- Takes the thrust of a rolling mould and leads it into two fixed supports, so that the cylinder moving it feels none.
- Datum: damper axis (x = 0), at mid-height; x runs to the free end.
- Damper: M20 x 1.5 thread, screwed through this part with a locknut behind. It delivers 2 kN.
- A folded jaw is welded to the front face; its edge is at x = 20.5.
- Supports, each 12.7 mm thick: a fork at x = -40 with a gap of 40 mm at mid-height, and a keeper at x = -133 with an opening 79 mm high and 27.5 mm wide.
- Stroke: 50 mm towards -x, staying on both supports.
- Yearly: 12.

The damper pushes 40 mm outside the fork, so the bolt works as a lever: the fork takes 2.9 kN and the keeper holds the tail with 0.9 kN. At the fork the moment is 2,000 N x 40 mm. In a bar 76.2 mm high and 25.4 mm thick that is 10 MPa.

The height makes the bolt overlap the fork's gap by 18 mm above and below. The thickness gives the damper 25 mm of thread.

It is 170 mm long. At the front it ends flush with the jaw, and after the 50 mm stroke it still covers the fork by 4 mm more than its thickness. At the rear it stands 10 mm past the keeper.

S235 flat bar, sawn to length, needs only one hole, drilled and tapped for the damper.

The model, in FreeCAD:

```python
"""Stop bolt."""

import FreeCAD as App
import Part
from FreeCAD import Vector

T10 = 9.53
MOULD = (1448, 2770, 310)
STOP_JAW = (62, 145, 90)
STOP_GAP = (10, 1)
STOP_BOLT = (170, 25.4, 76.2)
DAMPER_D = 20
DAMPER_X = -702

STOP_JAW_X = -MOULD[0] / 2 - STOP_GAP[0] - T10


def make_stop_bolt():
    """Backs the jaw and leads the mould's thrust into fork and keeper, past the cylinder's rods; the damper lies on the y axis.
    It is welded on in a jig, square to the jaw's seat."""
    length, width, height = STOP_BOLT
    x = STOP_JAW_X + STOP_JAW[0] - DAMPER_X
    bolt = Part.makeBox(length, width, height, Vector(x - length, -width / 2, -height / 2))
    hole = Part.makeCylinder(DAMPER_D / 2, width + 2, Vector(0, -width / 2 - 1, 0), Vector(0, 1, 0))
    return bolt.cut(hole)


result = make_stop_bolt()
Part.show(result)
```
